Needed, twelve a year: the base of a welded bracket that holds a crank's gearbox on an aluminium turntable. The datum is the point on the turntable below the crank's shaft, in the plane of the gearbox's mounting face; y runs along the shaft toward the crank, x outward. An upright plate, 146 mm wide, fills y = 0 to 20. A gusset 10 mm thick stands behind it at x = −20, back to y = −125. The turntable has four M12 threads at x = ±54, y = −20 and −110. The crank's rod pushes or pulls vertically at y = 85, hardest near the upper end of its travel, with 9.1 kN at x = 98. The place is dry and indoors.

An upward pull of 9.1 kN acts 98 mm outward and 150 mm forward of the middle of the screws, so it makes 890 and 1,365 N m. The front outer screw then sees 2.3 + 4.1 + 7.6 = 14 kN. It sits 20 mm behind the upright, and this bends the plate with about 280 N m. At 15 mm thickness, with some 60 mm of width helping, that is 124 MPa, which S235 bears.

The foot is as wide as the upright, 146 mm. It runs 130 mm back, just past the gusset, and 20 mm ahead of the upright, which leaves room for a weld on both sides. A flat blank like this is laser cut, with 10 mm corners. The four 13.5 mm holes give the M12 screws 0.75 mm of play all round, so that the bracket can be set before tightening. It is tumbled before welding and zinc plated with the finished bracket.

The model, in build123d:

```python
"""Bracket foot. The origin is on top of the turntable, at its axis; the brief's datum lies at x = 284, y = -85."""

from functools import cache
from build123d import *

def square_of(x, y, about=(0, 0)):
    return [(about[0] + i * x / 2, about[1] + j * y / 2) for i, j in ((-1, -1), (1, -1), (1, 1), (-1, 1))]


CLEAR = {3: 3.4, 4: 4.5, 6: 6.6, 8: 9, 10: 11, 12: 13.5, 16: 17.5, 20: 20.5}
CRANK_AT = 284
BRACKET_W, BRACKET_FOOT_T, BRACKET_FROM, BRACKET_TO = 146, 15, -215, -45
BRACKET_HOLES = square_of(108, 90, (CRANK_AT, -150))
HIGH = (Align.CENTER, Align.CENTER, Align.MAX)


def on_top(points, z):
    return [Pos(x, y, z) for x, y in points]


def holes(places, diameter, depth):
    with Locations(*places):
        Cylinder(diameter / 2, depth, align=HIGH, mode=Mode.SUBTRACT)


@cache
def make_bracket_foot():
    with BuildPart() as foot:
        with BuildSketch():
            with Locations((CRANK_AT, (BRACKET_FROM + BRACKET_TO) / 2)):
                RectangleRounded(BRACKET_W, BRACKET_TO - BRACKET_FROM, 10)
        extrude(amount=BRACKET_FOOT_T)
        holes(on_top(BRACKET_HOLES, BRACKET_FOOT_T), CLEAR[12], BRACKET_FOOT_T)
    return foot.part


result = make_bracket_foot()
```
